A hollow aluminium drum drives a sewer robot by a right-handed screw thread on its outside. Design the outer stretch of that thread. Measured from the drum's middle, the core is 104 mm across up to 210 mm, then curves in along an arc to 72 mm at 290 mm, where a removable cap begins. The thread's middle stretch ends at 95 mm; it is 136 mm across with a lead of 205 mm, and yours carries it on. Beyond 290 mm the thread must not reach. If the drum jams, its 16 N m can put up to 490 N along the axis on about 100 mm of thread edge. It runs in silt, grit and sewage. We need 600 a year.

The thread has to follow a core that shrinks, keep its lead and end before the cap. I cut a flat ring segment by laser from 5052 sheet and press it to the 205 mm lead. This alloy takes the pressing and welds to the aluminium drum.

The sheet is 3 mm thick. At the crest the thread climbs at 25.6°, so 490 N along the axis means 490 / cos 25.6° = 543 N square to the sheet, 16 mm above the core. Under 100 mm of crest lie only 81 mm of root, which sees 543 × 16 / (81 × 3² / 6) = 72 MPa. Softened by welding, 5052 yields at 65 to 90 MPa, so the worst jam may just reach yield at the sheet's surface. The root would fold only at 1.5 times the yield, 98 MPa or more, so it holds.

The piece starts 0.2 mm farther along the drum than its neighbour ends. The crest stays at 136 mm up to 180 mm from the drum's middle, then falls smoothly to 84 mm at 286 mm, so the thread is only about 4 mm high where it stops. It has no tall corner there to catch on pipe joints.

The model, in CadQuery:

```python
"""Right end flight."""

import math
import cadquery as cq

CORE_D = 104
TUBE_L = 420
CONE_L = 80
END_D = 72
FLIGHT_D, FLIGHT_T, FLIGHT_GAP, LEAD = 136, 3, 0.2, 205
FLIGHT_JOINT, FLIGHT_FADE, FLIGHT_END, FLIGHT_TIP_R = 95, 180, 286, 42  # the first three along the drum, from its middle; the last is the crest's radius at the end


def core_radius(z):
    """The drum's outside at z from its middle."""
    drop = (CORE_D - END_D) / 2
    arc = (CONE_L ** 2 + drop ** 2) / (2 * drop)
    return CORE_D / 2 - arc + math.sqrt(arc ** 2 - max(abs(z) - TUBE_L / 2, 0) ** 2)


def flight_radii(z):
    """A flight's root and crest at z from the drum's middle."""
    fade = max(abs(z) - FLIGHT_FADE, 0) / (FLIGHT_END - FLIGHT_FADE)
    return core_radius(max(abs(z) - 2, 0)) + 0.05, FLIGHT_D / 2 - (FLIGHT_D / 2 - FLIGHT_TIP_R) * fade ** 2.2


def flight_half(r):
    """Half a flight's thickness, measured along the drum."""
    return FLIGHT_T / 2 * math.hypot(1, LEAD / (2 * math.pi * r))


def flight_section(z):
    root, crest = flight_radii(z)
    return [(root, z - flight_half(root)), (crest, z - flight_half(crest)), (crest, z + flight_half(crest)), (root, z + flight_half(root))]


start = FLIGHT_JOINT + FLIGHT_GAP
end = FLIGHT_END
hand = 1
section = flight_section

count, sections = round((end - start) / 10), []
for z in (start + (end - start) * k / count for k in range(count + 1)):
    angle = hand * 2 * math.pi * z / LEAD
    points = [cq.Vector(r * math.cos(angle), r * math.sin(angle), h) for r, h in section(z)]
    sections.append(cq.Wire.makePolygon(points, close=True))

result = cq.Workplane(obj=cq.Solid.makeLoft(sections))
```
